Carries the rotor of a servo motor and drives the machine. Positions are along the axis from the mounting face, rearward positive.
- Output end: 14 h6, from -30; 5 x 5 x 20 key open to the tip, M4 thread. The machine's hub needs a stop ahead of the seal.
- Oil seal for 15 mm, from -3 to 1.
- Front bearing 15 x 32 x 9 from 4.5; inner ring 20.4 outside.
- Rotor core: bore 16, from 20 to 55, with a 2.95 mm key tab reaching in to 7.1 from the axis. A 2 mm balance ring lies at each end.
- Rear bearing 10 x 26 x 8 from 66; inner ring 15.1 outside.
- Behind it an encoder hub, bore 9.99 and 3.4 deep, held by an M3 screw.
- Loads: 4.45 N m; 245 N sideways at -15; 74 N along the axis; 6000 rpm.
- 100,000 a year.

Everything fits from one end or the other, so the diameters step down from a 19 mm collar: 15 and 14 toward the front, 16, 13 and 10 toward the rear. The 19 and 13 mm shoulders stay below the inner rings' outsides.

I turn it from C45, mill the keyways, harden the seal track and grind the seats between 60° centres. Reliefs 1.3 mm wide and 0.2 mm deep let the wheel run out.

The most loaded section is the relief at the rear end of the front bearing's seat, 14.6 mm across. It takes about 5.6 N m of bending, so 5600 / 306 = 18 MPa. The peak torque adds 4450 / 612 = 7 MPa of shear. Both are low for this steel.

- **Step at -5:** a square stop for the machine's hub, 2 mm clear of the seal.
- **Core seat:** 16.04 mm for a press fit, with a 3 mm keyway that runs out at the rear so the core's tab can enter.
- **Rear end:** it stops 0.3 mm short of the hub's floor, so the M3 screw clamps the hub on the bearing's ring.

CAD program (CadQuery, mm):

```python
"""Shaft."""

import math
import cadquery as cq

LEAD_IN = 0.5  # chamfer of seats and shaft ends
STATOR_SHEET, STATOR_SHEETS = 0.35, 100
STACK_L = STATOR_SHEET * STATOR_SHEETS  # bonded under a gauge to +-0.2
STACK_Z = 20
STACK_END = STACK_Z + STACK_L
CORE_BORE = 16
CORE_FIT = 0.04
CORE_KEYWAY = (3, 6.9)  # width, axis to its floor
BALANCE_T = 2
HUB_BORE_L = 3.4
FRONT_BEARING = (15, 32, 9, 20.4)  # 6002: bore, outside, width, over the inner ring
REAR_BEARING = (10, 26, 8, 15.1)  # 6000
FRONT_BEARING_Z, REAR_BEARING_Z = 4.5, 66
SHAFT_D, SHAFT_OUT = 14, 30  # h6 shaft end of the 60 mm servo flange
SHAFT_STEP, STEP_LEAD_IN = -5, (0.15, 0.6)  # a square stop for the hub, 2 clear of the seal; the taper behind it: rise, length
JOURNAL_FIT = 0.01
COLLAR_D, REAR_SHOULDER_D = 19, 13
RELIEF_W, RELIEF_DEPTH = 1.3, 0.2
SHAFT_END = REAR_BEARING_Z + REAR_BEARING[2] + HUB_BORE_L - 0.3
KEY_W, KEY_L, KEY_FLOOR = 5, 20, 4  # DIN 6885, 5 x 5
KEYWAY_W = KEY_W - 0.03  # P9
FRONT_THREAD, REAR_THREAD = 15, 7.5  # M4 and M3
FRONT_CENTRE, REAR_CENTRE = 5.5, 4.2  # 60 degree centres for the grinder


def slope(angle):
    return math.tan(math.radians(angle))


def revolved(points):
    """A polygon of (radius, z), revolved about z."""
    return cq.Workplane("XZ").polyline(points).close().revolve(360, (0, 0), (0, 1))


def up_plane(x, y, z):
    """A plane through this point, parallel to the shaft's axis and facing +y."""
    return cq.Plane(origin=(x, y, z), xDir=(1, 0, 0), normal=(0, 1, 0))


def tapped_hole(diameter, depth, core, centre):
    """A blind tapped hole that goes down from z = 0: 60 degree centre, thread, the drill's run-out, and its point."""
    under = depth + 1.6 * (diameter - core)
    return revolved([(0, 0), (centre / 2, 0), (diameter / 2, -(centre - diameter) / 2 / slope(30)), (diameter / 2, -depth),
                     (core / 2, -depth), (core / 2, -under), (0, -under - 0.3 * core)])


def make_ring(outside, bore, height):
    """A plain ring that stands on z = 0; it cuts the reliefs."""
    return cq.Workplane("XY").circle(outside / 2).circle(bore / 2).extrude(height)


FRONT_SHOULDER = FRONT_BEARING_Z + FRONT_BEARING[2]
CORE_SEAT = (STACK_Z - BALANCE_T, STACK_END + BALANCE_T + 1)
SHAFT_SEATS = [(SHAFT_D, -SHAFT_OUT, SHAFT_STEP - RELIEF_W), (FRONT_BEARING[0] + JOURNAL_FIT, SHAFT_STEP + STEP_LEAD_IN[1], FRONT_SHOULDER - RELIEF_W),
               (CORE_BORE + CORE_FIT, CORE_SEAT[0] + RELIEF_W, CORE_SEAT[1]), (REAR_BEARING[0] + JOURNAL_FIT, REAR_BEARING_Z + RELIEF_W, SHAFT_END)]

end, front, core, rear = [d / 2 for d, *_ in SHAFT_SEATS]
shaft = revolved([(0, -SHAFT_OUT), (end - LEAD_IN, -SHAFT_OUT), (end, LEAD_IN - SHAFT_OUT), (end, SHAFT_STEP), (front - STEP_LEAD_IN[0], SHAFT_STEP),
                  (front, SHAFT_STEP + STEP_LEAD_IN[1]), (front, FRONT_SHOULDER), (COLLAR_D / 2, FRONT_SHOULDER), (COLLAR_D / 2, CORE_SEAT[0]), (core, CORE_SEAT[0]), (core, CORE_SEAT[1]),
                  (REAR_SHOULDER_D / 2, CORE_SEAT[1] + 3), (REAR_SHOULDER_D / 2, REAR_BEARING_Z), (rear, REAR_BEARING_Z),
                  (rear, SHAFT_END - 0.4), (rear - 0.4, SHAFT_END), (0, SHAFT_END)])
# reliefs for the grinding wheel
for radius, z in ((end, SHAFT_STEP - RELIEF_W), (front, FRONT_SHOULDER - RELIEF_W), (core, CORE_SEAT[0]), (rear, REAR_BEARING_Z)):
    shaft = shaft.cut(make_ring(COLLAR_D, 2 * (radius - RELIEF_DEPTH), RELIEF_W).translate((0, 0, z)))
shaft = shaft.cut(cq.Workplane(up_plane(0, KEY_FLOOR, -SHAFT_OUT)).slot2D(2 * KEY_L, KEYWAY_W, 90).extrude(KEY_W))
# keyway of the core, which runs out in the cone behind its seat
shaft = shaft.cut(cq.Workplane(up_plane(0, CORE_KEYWAY[1], STACK_END)).slot2D(2 * STACK_L + CORE_KEYWAY[0], CORE_KEYWAY[0], 90).extrude(KEY_W))
shaft = shaft.cut(tapped_hole(4, FRONT_THREAD, 3.3, FRONT_CENTRE).rotate((0, 0, 0), (1, 0, 0), 180).translate((0, 0, -SHAFT_OUT)))
shaft = shaft.cut(tapped_hole(3, REAR_THREAD, 2.5, REAR_CENTRE).translate((0, 0, SHAFT_END)))

result = shaft
```
